What keeps the clean-water tank from hopping about when the machine travels in a van? So far nothing. Design a hold-down over the tank, 1,000 a year.

Datum is the top of two frame rails, 25 mm wide, whose centre lines lie 202.5 mm to either side of the machine's middle. Each has an M5 thread on its centre line, in one plane across the tank. The tank is 370 mm wide, a few millimetres more or less, and its flat top lies 89 mm above the rails. A foam pad, 300 × 25 mm and 12 mm thick, will be stuck under your part and should have 8.5 mm of room, so that it takes up the scatter in height.

The tank travels empty. It weighs 4.5 kg, and a bump may throw it up with 45 N. When full, its own weight keeps it down. Water gets spilt here at every fill.

Spilt water and no wish for paint that chips at the bends: stainless sheet, bare. A strip 25 mm wide matches pad and rails. It is laser-cut flat and bent four times into a hat, with a foot on each rail.

The heights follow from the tank: 89 mm plus 8.5 for the pad puts the underside of the top at 97.5 mm. The legs stand 378 mm apart inside, which leaves 4 mm on each side for a tank that came out wide. The feet end at the rails' outer edges, and each has a 5.5 mm hole over the thread.

A thickness of 2 mm is enough for an empty tank. Taken as a beam on its legs, the top sees 2.6 N m from 45 N spread over the pad, or about 154 MPa; the steel yields above 200. It wouldn't hold down a full tank thrown upward, and needn't. The thin strip also springs: as the same beam, it would bow up about 11 mm in the middle under 45 N spread evenly, and the foam is squeezed by only 3.5 mm. So the foam bears mainly at its ends, near the legs, where the same force bends the strip less than reckoned here.

CAD program (OpenSCAD, mm):

```openscad
// Clean strap.

$fn = 96;

SIDES = [1, -1];
CLEAR = 5.5;  // clearance hole for M5, ISO 273
TUBE = 25;
POST_X = 202.5;
RAIL_Z = [437.5, 822.5];
TANK_W = 370;
CLEAN_TANK = [-344, -84, 924];  // from y, to y, top z: 39 litres
FOAM_FITTED = 8.5;
STRAP = [25, 2];
STRAP_PLAY = 4;

POST_SIDE = POST_X + TUBE / 2;

width = STRAP[0];
thickness = STRAP[1];
side = TANK_W / 2 + STRAP_PLAY;
rise = CLEAN_TANK[2] + FOAM_FITTED - RAIL_Z[1] - TUBE / 2;

bend = thickness;  // inner radius of the bends
margin = 10;
eps = 0.1;

// The space under the strap, with the bends rounded.
module underside() {
    offset(r = bend) offset(delta = -bend)
        offset(r = -(bend + thickness)) offset(delta = bend + thickness)
            union() {
                translate([-side, -margin])
                    square([2 * side, rise + margin]);
                translate([-POST_SIDE - margin, -margin])
                    square([2 * (POST_SIDE + margin), margin]);
            }
}

// The section of the bent sheet, which lies on top of that space.
module folded() {
    intersection() {
        difference() {
            offset(r = thickness) underside();
            underside();
        }
        translate([-POST_SIDE, -1])
            square([2 * POST_SIDE, rise + thickness + 2]);
    }
}

difference() {
    rotate([90, 0, 0])
        linear_extrude(height = width, center = true)
            folded();

    for (s = SIDES)
        translate([s * POST_X, 0, -eps])
            cylinder(d = CLEAR, h = thickness + 2 * eps);
}
```
